At each end of a short linear motor module something must stop the carriage in a power cut and anchor the dust strip; 600 a year. Heights are from its two seats on the base, which lie outside 1.4 mm high ribs that end 29 mm from the centreline, and inside walls at ±46. Two M4 threads in the seats stand at ±39.5, 5 mm from the end cap. A 41 mm wide magnet track runs between the seats, 4.8 below them. Two buffers with M4 studs sit at ±32.5, +22.5, and pass on 2 kN together. The strip's clamp lies at +39.5, with M4 at ±13.5, across a 42 mm slot between covers whose undersides are at +36.5. There are 11.5 mm along the travel between the rails' ends and the end cap, which backs the part.

The blow comes 22.5 mm above the seats and there's little length to resist it. I use 10 mm plate, 6061-T6, milled. With the screws 5 mm from the heel, each sees 2,000 × 22.5 / 5 / 2 = 4.5 kN. A stainless A2-70 M4 yields at 3.95 kN, so I take class 12.9, which yields at 9.5 kN. The cap behind helps, but I don't count on it.

Deep counterbores leave feet 15 mm high under the heads, so an M4x25 reaches 10 mm into the soft base. Between the feet the underside is arched 8 mm up, over the ribs and the magnets. Above, the block steps in to a tongue 41 mm wide that rises through the slot and carries the clamp's threads. The buffers' threads go right through the plate.

The model, in build123d:

```python
"""Y end block. z = 0 is the module's underside, 20.5 below the seats; the buffers stand on the -x face."""

import math
from types import SimpleNamespace
from build123d import *

PITCH = {3: 0.5, 4: 0.7, 5: 0.8, 6: 1.0}
CLEARANCE = {3: 3.4, 4: 4.5, 5: 5.5, 6: 6.6}
COUNTERBORE = {3: 6.5, 4: 7.5, 5: 9, 6: 11}
RUN_OUT = 3  # pitches drilled under a blind thread
COIL_HEIGHT = 28.4
AIR_GAP = 0.6
TRACK_HEIGHT = 9.7
MOTOR_STACK = COIL_HEIGHT + AIR_GAP + TRACK_HEIGHT
SADDLE_PLATE = 8.3
HEAD_WIDTH = 16
HEAD_GAP = 0.8  # screw play, tape and seats leave 0.35 to 1.25; the head reads from 0.1 to 1.5
SCALE_THICK = 1.5
SCALE_DROP = 9
SCALE_LEDGE = 1
BOARD_LENGTH = 18
BOARD_THICK = 1.6
SPACER = 25
BUFFER_Z = 43
BLOCK_FOOT = 15
MOTOR_CABLE = 5
SADDLE_CLAMP = (9, 39, 6.5)
COVER_TOP = 3
STRIP_THICK, STRIP_RADIUS = 0.1, 20
PIN_D = 3
ROLLER_RIDE = 0.5
RIDE = 1
X = SimpleNamespace(
    name="X", length=1040, half=67.5, base_half=66.5, height=62, seam=38, slot_z=29, slot_depth=4.6, groove=(5.5, 10), shoulder=4,
    strip=74, strip_ends=(-520, 465), stroke=760, mid=-17.5, at=-112,
    lid=(72, 57), top=79, bar=(48, 38), lid_screw=(56, 47), cap_screws=[(61.5, 6)], cap_half=67.5, cap_corner=4,
    floor=7, wall=58.5, wall_top=48, mouth=31, roof=4,
    coil=(151, 55), coil_at=9, coil_rows=(-10, 10), track=192, tracks=5,
    rail=(12, 8), rail_v=42.5, rail_seat=19, rail_length=970, rail_pitch=25, rail_web=3.5,  # MGN12 rail
    block=(45.4, 27, 13), block_lift=3, block_holes=(20, 20), block_thread=3.5, block_u=54,  # MGN12H block
    saddle=(75, 55.5), leg=(15, 29), post=(15.5, 17), neck=30, table_screw=(20.6, 23.5, 5), rib_screw_v=18,
    web=26, window=15, cable_holes=(12.2, 4.4), cable_z=67, roller=(10, 25), rollers=(2, 3), lift_u=31.5, press_u=63.5,
    end_screw=6, block_screw_v=48.5, buffer=20, buffer_v=38, foot_screw=5, scale=830, park=300, flag_u=-20,
)
Y = SimpleNamespace(
    name="Y", length=388, half=52, base_half=52, height=60, seam=31, slot_z=26.5, slot_depth=4.1, groove=(7, 17), shoulder=1,
    strip=54, strip_ends=(-194, 194), stroke=250, mid=0, at=6,
    lid=(56, 40), top=73, bar=(35, 28), lid_screw=(40.5, 32), cap_screws=[(47, 16.5), (33, 5.5)], cap_half=52.5, cap_corner=3,
    floor=6, wall=46, wall_top=41, mouth=21, roof=2.5,
    coil=(87, 45), coil_at=8.5, coil_rows=(0,), track=128, tracks=3,
    rail=(9, 6.5), rail_v=33.5, rail_seat=20.5, rail_length=365, rail_pitch=20, rail_web=3,  # MGN9 rail
    block=(39.9, 20, 10), block_lift=2, block_holes=(16, 15), block_thread=3, block_u=32,  # MGN9H block
    saddle=(48, 43.7), leg=(12, 23.3), post=(9, 10.5), neck=20, table_screw=(13.3, 15, 4), rib_screw_v=9,
    web=18, window=8.5, cable_holes=(5.8, -5.8), cable_z=64.1, roller=(8, 27.5), rollers=(1, 2), lift_u=22.5, press_u=48.5,
    end_screw=4, block_screw_v=39.5, buffer=10, buffer_v=32.5, foot_screw=4, scale=290, park=120,
    flag_u=0,
)
for m in (X, Y):
    m.coil_seat = m.floor + MOTOR_STACK
    m.saddle_top = m.coil_seat + SADDLE_PLATE
    m.block_top = m.rail_seat + m.block[2]
    m.track_width = m.coil[1] - 4
    m.datum = m.rail_v - m.rail[0] / 2
    m.coil_end = m.coil_at - m.coil[0] / 2
    m.board_u = m.coil_end - 1 - BOARD_LENGTH / 2
    m.board_z = m.coil_seat - SPACER - BOARD_THICK
    m.clamp_u = m.coil_end + SADDLE_CLAMP[0] / 2 - 0.5
    m.fence = m.rail_v + m.block[1] / 2
    m.foot_v = m.rail_v + (m.rail[0] + COUNTERBORE[m.foot_screw]) / 2
    m.foot_seat = m.rail_seat - m.foot_screw - 1.5
    m.scale_z = m.coil_seat - SCALE_DROP
    m.head_v = -(m.wall + SCALE_LEDGE - SCALE_THICK - HEAD_GAP - HEAD_WIDTH / 2)
    m.under = m.height + RIDE
    m.web_top = m.height + m.roller[0] - 0.5
    m.lid_top = m.top - 1
    m.ear = (m.press_u + 4, m.lid[1] - 5)
    m.ceiling = m.lid_top - m.roof
    m.lift_z = m.height + m.roller[0] / 2
    m.press_z = m.lift_z + STRIP_THICK + ROLLER_RIDE
    m.ear_top = m.press_z + PIN_D / 2
    m.ramp_u = m.press_u + math.sqrt(ROLLER_RIDE * (2 * STRIP_RADIUS - m.roller[0] - ROLLER_RIDE))
    m.lug = (m.lift_u + 3.5, m.rollers[0] * m.roller[1] / 2 + 0.3)
    m.lug_top = m.lift_z + 3
    m.duct_top = m.cable_z + MOTOR_CABLE / 2 + 0.1
    m.table_seat = m.web_top - m.table_screw[2] - 0.2
    m.post_thread = m.table_screw[2] + 5.5
    m.block_shoulder = m.height - COVER_TOP - 3.5
X_NEAR_CAP = (5, 63)
Y_CLAMP = (10, 76)
Y_CLAMP_HOLES = 27
CLAMP_THREAD = 10.5
ADAPTER = (275, 104, 12)
UPPER_X = -6
SHEET, Y_BRACKET_SHEET = 1.2, 2
SHELF_Z = 78.5
Y_BRACKET_SCREW_Z = 9
Y_BRACKET_DROP = 8
LINK_PITCH = 20
LINK_HEIGHT = 20
LINK_TURN = 46
CROSS = X_NEAR_CAP[0] + X.length / 2 + X.at
X.place = Location((0, X_NEAR_CAP[0] + X.length / 2, 0), (0, 0, 90))
Y.place = Location((UPPER_X, CROSS, X.top + ADAPTER[2]))
X.carriage, Y.carriage = X.place * Pos(X.at, 0, 0), Y.place * Pos(Y.at, 0, 0)
X.on, X.moves, Y.on, Y.moves = "bed", "X carriage", "X carriage", "Y carriage"
X_CHAIN_PIN, Y_CHAIN_PIN = (-108, 961), (-41, 496)
Y_BRACKET_FLOOR = X.top + ADAPTER[2] + Y.height + Y_BRACKET_SCREW_Z - Y_BRACKET_DROP + Y_BRACKET_SHEET
X.chain = SimpleNamespace(links=51, still=24, reach=508, rise=40, camber=-4, power=-1, way=-1, end_up=-1,
                          place=Location((*X_CHAIN_PIN, SHEET + LINK_HEIGHT / 2), (0, 0, -90)))
Y.chain = SimpleNamespace(links=16, still=3, reach=64, rise=Y_BRACKET_FLOOR - SHELF_Z - SHEET, camber=20, power=10, way=1, end_up=1,
                          place=Location((*Y_CHAIN_PIN, SHELF_Z + SHEET + LINK_HEIGHT / 2)))
UP = (0, 0, 0)
LEFT = (0, -90, 0)
HANGING = (Align.CENTER, Align.CENTER, Align.MAX)


def across(u, pitch):
    return [(u, -pitch / 2), (u, pitch / 2)]


def level(spots, z, looking=UP):
    return [Location((u, v, z), looking) for u, v in spots]


Y_BLOCK_TAPS = [(0, Y_CLAMP_HOLES, 4)]


def oblong(u0, u1, v0, v1, radius=0):
    return [(u0, v0, radius), (u1, v0, radius), (u1, v1, radius), (u0, v1, radius)]


def both_sides(half):
    return half + [(-a, *rest) for a, *rest in reversed(half)]


def end_block_outline(m):
    arch, side, shoulder, tongue = m.datum + 0.5, m.saddle[1] + 1, m.block_shoulder, m.mouth - 0.5
    return both_sides([(arch, m.rail_seat + 8, 5.5), (arch, m.rail_seat), (side, m.rail_seat), (side, shoulder), (tongue, shoulder, 5.5), (tongue, m.height)])


def overhang_outline(m):
    return oblong(0.5 - m.mouth, m.mouth - 0.5, m.block_shoulder, m.height)


def sketch(plane, *outlines):
    """Faces from outlines, with their corner radii."""
    with BuildSketch(plane) as faces:
        for corners in outlines:
            if sum(a[0] * b[1] - b[0] * a[1] for a, b in zip(corners, corners[1:] + corners[:1])) < 0:
                corners = corners[::-1]
            Polygon(*[c[:2] for c in corners], align=None)
            for radius in {c[2] for c in corners if c[2:] and c[2]}:
                spots = [c[:2] for c in corners if c[2:] and c[2] == radius]
                fillet([v for v in faces.vertices() if any(math.dist((v.X, v.Y), s) < 1e-4 for s in spots)], radius)
    return faces.sketch


def tapped(places, size, depth, through=False):
    with Locations(*places):
        Cylinder(size / 2, depth, align=HANGING, mode=Mode.SUBTRACT)
        if not through:
            Cylinder((size - PITCH[size]) / 2, depth + RUN_OUT * PITCH[size], align=HANGING, mode=Mode.SUBTRACT)


def counterbored(places, size, depth):
    with Locations(*places):
        CounterBoreHole(CLEARANCE[size] / 2, COUNTERBORE[size] / 2, depth)


def chain_headings(chain, travel=0):
    """Each link's angle with the carriage so far from its drawn place: a flat run, the bend, and an arched upper run."""
    def headings(start, top):
        arch = lambda k: top + chain.camber * (max(k - start, 3) / (chain.links - 1 - start)) ** chain.power
        return [max(0, min((k - start) * LINK_TURN, arch(k))) for k in range(chain.links)]

    def miss(start, top):
        u, z = chain_pins(headings(start, top))[-1]
        return complex(u - chain.reach - chain.way * travel, z - chain.rise)

    start, top, step = (chain.links - 5 + (chain.reach + chain.way * travel) / LINK_PITCH) / 2, 175 - chain.camber / 2, 0.001
    for _ in range(20):
        off = miss(start, top)
        a, b = (miss(start + step, top) - off) / step, (miss(start, top + step) - off) / step
        start, top = start - (off / b).imag / (a / b).imag, top - (off / a).imag / (b / a).imag
    return headings(start, top)


def chain_pins(headings):
    pins = [(0, 0)]
    for angle in map(math.radians, headings):
        pins.append((pins[-1][0] + LINK_PITCH * math.cos(angle), pins[-1][1] + LINK_PITCH * math.sin(angle)))
    return pins


for m in (X, Y):
    lie = chain_headings(m.chain)
    m.links = [m.chain.place * Location((u, 0, z), (0, -angle, 0)) for (u, z), angle in zip(chain_pins(lie), lie)]
    m.fixed_end = m.chain.place * Rot(0, 0, 180)
    m.moving_end = m.chain.place * Location((m.chain.reach, 0, m.chain.rise), (0, 180, 0) if m is X else (0, 0, 180))
m = Y
thick = Y_CLAMP[0]
taps = Y_BLOCK_TAPS
overhang = 0

with BuildPart() as piece:
    extrude(sketch(Plane.YZ.offset(thick / 2), end_block_outline(m)), overhang - thick)
    if overhang:
        extrude(sketch(Plane.YZ.offset(-thick / 2), overhang_outline(m)), overhang)
    counterbored(level(across(overhang / 2, 2 * m.block_screw_v), m.block_shoulder), m.end_screw, m.block_shoulder - m.rail_seat - BLOCK_FOOT)
    for u, pitch, size in taps:
        if u < overhang - thick / 2:
            tapped(level(across(u, pitch), m.height), size, m.height - m.block_shoulder, through=True)
        else:
            tapped(level(across(u, pitch), m.height), size, CLAMP_THREAD)
    through = thick < 2 * CLAMP_THREAD
    tapped(level(across(overhang - thick / 2, 2 * m.buffer_v), BUFFER_Z, LEFT), 4, thick if through else CLAMP_THREAD, through)

result = piece.part
```
